Where a drone's leg meets its skid we need a joint; 600 a year.

Take the skid's axis as datum. The skid is a carbon tube, 16 mm outside, running straight through. The leg is a carbon tube, 22 mm outside with a 1 mm wall, square to the skid; its end stands 11 mm above the axis. The ground is 14 mm below the axis, since foam sleeves carry the skid. They start 66 mm to either side.

In a bad landing, 100 N comes up through one foam sleeve, 127 mm from the leg. The leg leans 25°, so part of this twists the skid about the leg: 100 × 0.127 × sin 25° = 5.4 N m. The skid must not slew. Both tubes arrive cut to length, and the leg can be ordered with cross holes. Keep it light; it lives in wet grass.

Two crossing sockets in one block suit milling, and anodised 6061-T6 suits wet grass. The skid is bonded in a 16.2 mm bore. The leg goes into a 22.1 mm socket from 10.5 to 38 mm, whose slit rim an M2.5 screw pinches tight.

Friction alone shouldn't hold the twist, so a 3 mm dowel crosses socket and leg at 20 mm. It takes 5.4 N m over the tube's 21 mm mean diameter, or 256 N at each wall. The dowel also sets the leg's depth: the tube stops 0.5 mm above the socket's floor.

Walls are just under 2 mm round both tubes, save at the foot of the socket. The barrel round the skid has a 10 mm radius, which keeps it 4 mm off the ground. The pinch rib stands on one side only and tapers away below the screw. Two shallow notches leave three ribs at the foot of the socket, opposite the pinch rib; the wall there thins to 1.5 mm at the middle rib and 1.1 mm in the notches.

The part in build123d (millimetres):

```python
"""Skid tee. About the skid's axis, with z up the leg and the pinch rib inboard."""

import math
from build123d import *

CLAMP_FIT, BOND = 0.1, 0.2                    # a bore is this much wider than the stock tube that it clamps, or that is bonded in it
LEAD_IN = 0.5
CLEAR = {2: 2.4, 2.5: 2.9, 3: 3.4}            # clearance holes
LUG_HALF = 5
SLIT = 2
SLIT_DEEP = 9.5
SKID_D = 16
LEG_D = 22
SLEEVE_D = 26
TEE_TOP, TEE_SEAT, TEE_RING, TEE_WAIST, TEE_RIB, TEE_PINCH = 38, 10.5, 10, 16, 19.5, (-16, 33.5)
TEE_NOTCH_X, TEE_NOTCH_Y, TEE_NOTCH_Z, TEE_NOTCH_W = 11.8, 4, (4, 15), 2      # two notches leave three ribs at the barrel's foot
TEE_DOWEL_D, TEE_DOWEL_Z = 3, 20              # through tee and leg: the skid can't slew


def swung(x, y, angle):
    a = math.radians(angle)
    return x * math.cos(a) - y * math.sin(a), x * math.sin(a) + y * math.cos(a)


def discs(plane, d, *spots):
    with BuildSketch(plane) as sketch:
        with Locations(*(spots or [(0, 0)])):
            Circle(d / 2)
    return sketch.sketch


def oblong(plane, x0, x1, y0, y1, r=0):
    with BuildSketch(plane) as sketch:
        with Locations(((x0 + x1) / 2, (y0 + y1) / 2)):
            if r:
                RectangleRounded(abs(x1 - x0), abs(y1 - y0), r)
            else:
                Rectangle(abs(x1 - x0), abs(y1 - y0))
    return sketch.sketch


def level(z):
    return Plane.XY.offset(z)


def along(x):
    """The plane at x that faces +x: its sketch axes are y and z."""
    return Plane.YZ.offset(x)


def rim(part, axis, at, d):
    """The round edges of diameter d that lie at this place along the axis."""
    return part.edges().filter_by(GeomType.CIRCLE).filter_by_position(axis, at - 0.01, at + 0.01).filter_by(lambda e: abs(2 * e.radius - d) < 0.01)


with BuildPart() as tee:
    with BuildSketch(level(-TEE_RING)) as section:
        Circle(SLEEVE_D / 2)
        add(oblong(Plane.XY, -TEE_RIB, 0, -LUG_HALF, LUG_HALF, 1))
        fillet(section.vertices().filter_by_position(Axis.X, 2 - TEE_RIB, -2), 4.2)
    extrude(amount=TEE_RING + TEE_TOP)
    with BuildSketch(Plane.XZ):
        Circle(TEE_RING)
        Polygon(swung(TEE_RING, 0, -12), (SLEEVE_D / 2 + 1, TEE_WAIST + 1), (SLEEVE_D / 2 + 1, TEE_TOP), (-TEE_RIB - 0.5, TEE_TOP), (-TEE_RIB - 0.5, TEE_PINCH[1] - 5),
                swung(TEE_RING, 0, 200), align=None)
    extrude(amount=SLEEVE_D, both=True, mode=Mode.INTERSECT)
    extrude(discs(level(TEE_SEAT), LEG_D + CLAMP_FIT), TEE_TOP - TEE_SEAT, mode=Mode.SUBTRACT)
    chamfer(rim(tee, Axis.Z, TEE_TOP, LEG_D + CLAMP_FIT), LEAD_IN)
    extrude(discs(Plane.XZ, SKID_D + BOND), SLEEVE_D, both=True, mode=Mode.SUBTRACT)
    extrude(discs(Plane.XZ, TEE_DOWEL_D, (0, TEE_DOWEL_Z)), SLEEVE_D, both=True, mode=Mode.SUBTRACT)
    with BuildSketch(along(-TEE_RIB)):
        with Locations((0, TEE_TOP)):
            SlotOverall(2 * (TEE_TOP - TEE_WAIST), SLIT, rotation=90)
    extrude(amount=SLIT_DEEP, mode=Mode.SUBTRACT)
    extrude(discs(Plane.XZ, CLEAR[2.5], TEE_PINCH), 8, mode=Mode.SUBTRACT)
    extrude(discs(Plane.XZ, 2.5, TEE_PINCH), -8, mode=Mode.SUBTRACT)
    with BuildSketch(along(TEE_NOTCH_X)):
        low, high = TEE_NOTCH_Z
        with Locations(*[(y, (low + high) / 2) for y in (-TEE_NOTCH_Y, TEE_NOTCH_Y)]):
            SlotCenterToCenter(high - low, TEE_NOTCH_W, rotation=90)
    extrude(amount=SLEEVE_D / 2 - TEE_NOTCH_X, mode=Mode.SUBTRACT)

result = tee.part
```
